Job: pass a servo's turn to four links, which swing out the legs of a robot wheel. Datum: the axle and the wheel's middle plane, z outward.

- Servo horn: 20 across, inner face at z = 9, four M3 threads on a 14 circle. On that face stands the head of its centre screw, 5.5 across and 3 high. Torque up to 3 N m over 60°. The servo can sit 0.5 mm off along z.
- Links: pins of 4 mm at radius 30, every 90°, in forks whose slots are 7.2 wide, centred on z = 0, and end 8 beyond the pin (12.5 from the mouth). With the legs closed, each link leaves its pin square to the radius, clockwise seen from outside. One link can pull with 200 N, and the servo's shaft must not carry it.
- A fixed journal on the axle, 20.75 across, ends at z = 2.
- Fixed posts stand outside radius 36.7.
- With the legs closed, a 3 mm key must pass at radius 20, at 45°, 165° and 285° from a pin.

Dry, indoors; four a year.

The side pull decides the layout. A 21 mm bore runs on the journal in the same plane as the link pins, so the 200 N goes into the journal and the servo gives only torque. Above it a web 3.5 mm thick takes the horn's four screws. The web starts at z = 5.5, so screw heads 1.65 mm high still clear the journal's end by 1.85 mm.

The plate is 6 mm thick, which leaves 0.6 mm each side in the links' forks and covers the servo's 0.5 mm. Four ears reach radius 35, inside the posts. Each is steep where its link lies, to clear the fork, and runs out gently on the other side.

It is printed in PLA. A print isn't round enough for fits, so the bore and the horn's 20.1 mm seat are milled, and the pin holes drilled to 4.1. Three 5 mm holes pass the key.

CAD program (CadQuery, mm):

```python
"""Disc left. The crank of all four linkages. Each ear is steep on the side where its link lies, and runs out on the other."""

import math
import cadquery as cq

M3_CLEAR = 3.4
ROTOR_PCD = 40
JOURNAL_D = 21
RIM_W = 46
CRANK_R = 30
PIN_HOLE = 4.1
LEAD_IN = 0.5
DISC_T, DISC_R, DISC_EAR_R, DISC_EAR_TURN, DISC_BOSS_D, DISC_SEAT_H, DISC_BORE = 6, 25, 5, 22, 32, 2, 6.5
DISC_WEB, KEY_HOLE = 3.5, 5  # with the legs closed, a 3 mm key passes through these holes
SERVO_TURN = 45
SERVO_EAR_T = 2.5
SERVO_UP = 10
SERVO_COLLAR_H = 1.6
SPLINE_H = 3.8
SPLINE_TOP = SERVO_UP + SERVO_COLLAR_H + SPLINE_H
HORN_D = 20
HORN_WEB = 1.1
HORN_PCD = 14
HORN_FIT = 0.1  # in the disc's milled seat
HORN_FACE = RIM_W / 2 + SERVO_EAR_T - SPLINE_TOP - HORN_WEB  # from the wheel's middle plane


def polar(r, angle, centre=(0, 0)):
    return centre[0] + r * math.cos(math.radians(angle)), centre[1] + r * math.sin(math.radians(angle))


def turned(point, angle):
    return polar(math.hypot(*point), math.degrees(math.atan2(point[1], point[0])) + angle)


def ring_of(pcd, count, start=0):
    return [polar(pcd / 2, start + 360 / count * k) for k in range(count)]


ROTOR_HOLES = ring_of(ROTOR_PCD, 3)
HORN_HOLES = ring_of(HORN_PCD, 4)

nose = [polar(DISC_EAR_R, angle, (0, CRANK_R)) for angle in (0, 45, 90)]
root = (DISC_EAR_R, math.sqrt(DISC_R ** 2 - DISC_EAR_R ** 2))
crest = polar(CRANK_R + DISC_EAR_R, 90 + DISC_EAR_TURN / 2)
back = polar(CRANK_R + DISC_EAR_R, 90 + DISC_EAR_TURN)
foot = polar(DISC_R, 90 + 2 * DISC_EAR_TURN)
rim = polar(DISC_R, 135 + DISC_EAR_TURN - math.degrees(math.asin(DISC_EAR_R / DISC_R)) / 2)

outline = cq.Workplane("XY").moveTo(*root)
for turn in (0, 90, 180, 270):
    outline = (
        outline.lineTo(*turned(nose[0], turn))
        .threePointArc(turned(nose[1], turn), turned(nose[2], turn))
        .threePointArc(turned(crest, turn), turned(back, turn))
        .tangentArcPoint(turned(foot, turn), relative=False)
        .threePointArc(turned(rim, turn), turned(root, turn + 90))
    )

disc = (
    outline.close()
    .polarArray(CRANK_R, 0, 360, 4)
    .circle(PIN_HOLE / 2)
    .extrude(DISC_T / 2, both=True)
    .faces("|Z")
    .edges()
    .chamfer(LEAD_IN)
)
boss = cq.Workplane("XY").circle(DISC_BOSS_D / 2).extrude(HORN_FACE + DISC_SEAT_H)
disc = (
    disc.union(boss)
    .faces(">Z")
    .workplane(origin=(0, 0, 0))
    .cboreHole(DISC_BORE, HORN_D + HORN_FIT, DISC_SEAT_H)
    .faces("<Z")
    .workplane(origin=(0, 0, 0))
    .circle(JOURNAL_D / 2)
    .cutBlind(-(DISC_T / 2 + HORN_FACE - DISC_WEB))
)
disc = disc.faces("<Z").edges(cq.selectors.NearestToPointSelector((0, 0, -DISC_T / 2))).chamfer(LEAD_IN)
disc = disc.faces(">Z").edges(cq.selectors.RadiusNthSelector(0)).chamfer(LEAD_IN)
for holes, d in ((HORN_HOLES, M3_CLEAR), (ROTOR_HOLES, KEY_HOLE)):
    disc = (
        disc.faces(">Z")
        .workplane(origin=(0, 0, 0))
        .pushPoints([turned(point, SERVO_TURN) for point in holes])
        .hole(d)
    )

result = disc
```
